A pipette's tip is pushed off by a tube that slides 6 mm down the shaft. This part closes the cup at the top of that tube and receives the push. Heights are from the cup's mouth, at rest; sizes are diameters.

- Cup: 27 mm outside, inside thread M23 x 1, 5.5 mm deep.
- Shaft: passes through the middle, at most 14.3 mm where the part slides.
- Return spring: 15.4 inside, 17.2 outside, pushes up at height 0 with 3 to 5 N.
- Push bar: its 3.4 mm foot presses down at height 8, 10.3 mm off the axis, with 13 N in use and 45 N at worst. The part may stand at any angle under it.
- Handle: a ring, 24.4 mm inside, reaches down to height 2.5, and a 17 mm boss within it to height 4.
- Unscrewed by hand for cleaning; steam at 121 °C.
- 20,000 a year.

Because the bar can meet the part at any angle, the pushed surface has to be a full ring. A collar rises to height 8, with a bore of about 19 mm and 22.4 mm outside at its top. It runs in the gap between the handle's boss and ring with about 1 mm free on each side.

Below it a flange, 27 mm across and 1.5 mm thick, sits on the cup's mouth. The floor inside has a 14.7 mm bore, which slides on the shaft and helps to keep the off-centre push from tilting the tube. Its underside takes the spring.

The M23 thread is on a hollow skirt, at least 19.4 mm inside, so the spring passes through it.

Twenty-four flutes, about 0.5 mm deep, give wet fingers a grip on the collar once the lower unit is off the handle. Polypropylene stands the steam. The mould parts on the flange, and two jaws free the thread.

The model, in OpenSCAD:

```openscad
// Upper ejector.

$fn = 96;

CUP_TOP = 150;
RING_FOOT = 152.5;
WEB = 159.2;
CUP_THREAD = [23, 1, 5.5];
CUP_D = 27;
CAP_FLANGE = 1.5;
CAP_FLUTES = 24;
BAR_FOOT = 1.2;

thread = CUP_THREAD[0] / 2;
long = CUP_THREAD[2];
top = WEB - BAR_FOOT - CUP_TOP;

// Points of a quarter circle, counterclockwise from the angle start.
function quarter(x, y, r, start, steps = 12) =
    [for (i = [0 : steps])
        let (a = start + 90 * i / steps)
        [x + r * cos(a), y + r * sin(a)]];

module outline() {
    polygon(concat(
        [[9.8, -long], [thread, -long], [thread, 0]],
        quarter(CUP_D / 2 - 0.3, 0.3, 0.3, -90),
        quarter(CUP_D / 2 - 0.5, CAP_FLANGE - 0.5, 0.5, 0),
        [[11.3, CAP_FLANGE], [11.2, top], [9.5, top], [9.4, CAP_FLANGE],
         [7.35, CAP_FLANGE], [7.35, 0], [9.7, 0]]
    ));
}

module cap() {
    difference() {
        rotate_extrude() outline();
        for (i = [0 : CAP_FLUTES - 1])
            rotate([0, 0, (i + 0.5) * 360 / CAP_FLUTES])
                translate([11.6, 0, RING_FOOT - CUP_TOP + 0.5])
                    cylinder(r1 = 0.8, r2 = 0.87, h = 6);
    }
}

cap();
```
